Seal the joint between a motor's flat aluminium side and the plastic block where its power cable enters. Origin: midway between the block's two screws; y runs toward the motor's rear.

The block has a rebate 1.15 mm deep, 21.8 mm wide, from y -13.1 to 10.6. Its rim lands on the metal. M2.5 screws pass at (±8, 0). The cable leaves at y -14 through a slot 7.7 mm wide at its foot; there a rubber grommet, 3 mm long in the wall, must have something soft beneath it.

Two things must sit directly on the metal: a cable bush with a 5.8 mm flange at (-2.5, 6.5), and an earth lug under a 6 mm washer at (6.4, 6.2). The lug's 2.2 mm wide barrel points toward 230 degrees and bends up 3.6 mm from the screw. Expect oil mist and about 75 °C. The line uses 100,000 a year.

A flat seal with holes needs no mould: it is die-cut from NBR sheet, which stands oil and this temperature.

The sheet is 1.5 mm thick. In the 1.15 mm rebate it is squeezed by 0.35 mm, or 23%, and the block's rim then stops on the metal, so the screws cannot crush it further. The outline is 21.6 x 23.5 mm, 0.1 mm inside the rebate all round.

A tongue 7.6 mm wide runs out to the cable's mouth and lies under the grommet, closing the open foot of the slot.

The bush gets a 6 mm hole. The earth lug gets one of 6.2 mm, with a slot 2.6 mm wide running out along its barrel, because rubber under the lug would break the earth contact. About 1.2 mm of rubber remains between that hole and the outer edge. The screws pass through 2.6 mm holes.

The part in CadQuery (millimetres):

```python
"""Power gasket."""

import cadquery as cq

POWER_Z = 73.5
POWER_W = 23.6
POWER_FRONT = -14
POWER_REAR = 11.5
POWER_SCREW_Y = 8
PORT_Y = -2.5
PORT_Z = 80
BUSH_FLANGE_D = 5.8
EARTH_Y = 6.4
EARTH_Z = 79.7
EARTH_ANGLE = 230
LOCK_WASHER_D = 6
LUG_W = 2.2
LUG_KNEE = 3.6
SKIRT = 0.9
GASKET_T = 1.5
GASKET_PLAY = 0.1
GRIP_R = 3.7
GROMMET_NOSE = 3
POWER_MOUTH = (0, POWER_FRONT, 0)  # where a lead enters its block; +y points inward
POWER_SCREWS = [(-POWER_SCREW_Y, 0), (POWER_SCREW_Y, 0)]
PORT, EARTH = (PORT_Y, PORT_Z - POWER_Z, 0), (EARTH_Y, EARTH_Z - POWER_Z, 0)


def power_outline(inset):
    return (
        cq.Workplane("XY", origin=(0, (POWER_FRONT + POWER_REAR) / 2, 0))
        .rect(POWER_W - 2 * inset, POWER_REAR - POWER_FRONT - 2 * inset)
        .extrude(GASKET_T)
        .edges("|Z")
        .fillet(0.8)
    )


def block_gasket(outline, mouth, screws, window):
    """Drawn free, thicker than its rebate; a tongue runs under the grommet."""
    tongue = cq.Workplane("XY", origin=mouth).box(
        2 * GRIP_R + 0.2, GROMMET_NOSE, GASKET_T, centered=(True, False, False)
    )
    holes = cq.Workplane("XY").pushPoints(screws).circle(2.5 / 2 + 0.05).extrude(GASKET_T)
    return outline.union(tongue).cut(holes).cut(window)


port = cq.Workplane("XY", origin=PORT).circle(BUSH_FLANGE_D / 2 + GASKET_PLAY).extrude(GASKET_T)

lug_length = LUG_KNEE + GASKET_T + LUG_W / 2
earth = (
    cq.Workplane("XY", origin=EARTH)
    .transformed(rotate=(0, 0, EARTH_ANGLE))
    .circle(LOCK_WASHER_D / 2 + GASKET_PLAY)
    .extrude(GASKET_T)
    .center(lug_length / 2, 0)
    .slot2D(lug_length, LUG_W + 4 * GASKET_PLAY)
    .extrude(GASKET_T)
)

window = port.union(earth)

result = block_gasket(power_outline(SKIRT + GASKET_PLAY), POWER_MOUTH, POWER_SCREWS, window)
```
